This plate closes the top of a robot's pedestal and carries the robot's foot. Any robot must fit any pedestal without being aligned again.

From the plate's centre:
- Above: a foot 320 mm square. Its four M12 screws stand on a 270 mm square and reach 13.5 mm below the plate's upper face.
- Two hardened 10 mm m6 dowels, one round and one diamond, stand at 83 mm either side of the centre on one centre line. They must sit firmly in this plate, placed within 0.1 mm.
- Below: a square steel tube, 260 mm outside, 8 mm wall, 24 mm outside corners. Its inside must stay vented.
- Load: 3,000 N m of overturning, so up to about 7.9 kN on a screw.
- The foot needs a flat seat. We build 1,000 pedestals a year.

The screws set the thickness. They reach 13.5 mm down, so a 15.4 mm plate gives them full thread and they end 1.9 mm short of the underside. Each screw sits 17 mm outside the tube's corner. Its 7.9 kN bends a strip some 40 mm wide to 7,900 × 17 / (40 × 15.4² / 6) = 85 MPa, well within S235.

The blank is laser cut, 324 mm square, which leaves a 2 mm rim round the foot. A Ø120 hole in the middle vents the tube during welding and painting, and stays 18 mm clear of the dowel holes. It doesn't keep the tube vented in use: the robot's foot covers it, and the floor covers the Ø120 hole in the pedestal's floor plate. An 8 mm vent hole must therefore be drilled through the tube's wall before painting, in the middle of one side and 50 mm above the floor plate. The outer edges have 0.5 mm chamfers.

The plate is welded to the tube first. Welding pulls it out of flat, so the upper face is ground, the M12 holes tapped and the Ø10 dowel holes reamed afterwards.

CAD program (CadQuery, mm):

```python
"""Top plate. The origin is the centre of its underside; the upper face, which carries the foot, is at z = 15.4."""

import math
import cadquery as cq


def polar(r, angle):
    return r * math.cos(math.radians(angle)), r * math.sin(math.radians(angle))


def ring(d, count, start=0):
    return [polar(d / 2, start + k * 360 / count) for k in range(count)]


def corners(x, y):
    return [(x, y), (-x, y), (-x, -y), (x, -y)]


DOWEL_D = 10
FOOT_HOLES = corners(135, 135)
TOP_PLATE_W, TOP_PLATE_T = 324, 15.4
FOOT_DOWELS = ring(166, 2, 90)  # a round and a diamond dowel, so that any arm goes on any pedestal
VENT_D = 120
TOP_PLATE = (TOP_PLATE_W, TOP_PLATE_W, 3)
PLATE_CHAMFER = 0.5

width, height, radius = TOP_PLATE

result = (
    cq.Workplane("XY")
    .box(width, height, TOP_PLATE_T, centered=(True, True, False))
    .edges("|Z")
    .fillet(radius)
    .faces("|Z")
    .edges()
    .chamfer(PLATE_CHAMFER)
    .faces(">Z")
    .workplane(origin=(0, 0, 0))
    .pushPoints(FOOT_HOLES)
    .hole(12)
    .pushPoints(FOOT_DOWELS)
    .hole(DOWEL_D)
    .pushPoints([(0, 0)])
    .hole(VENT_D)
)
```
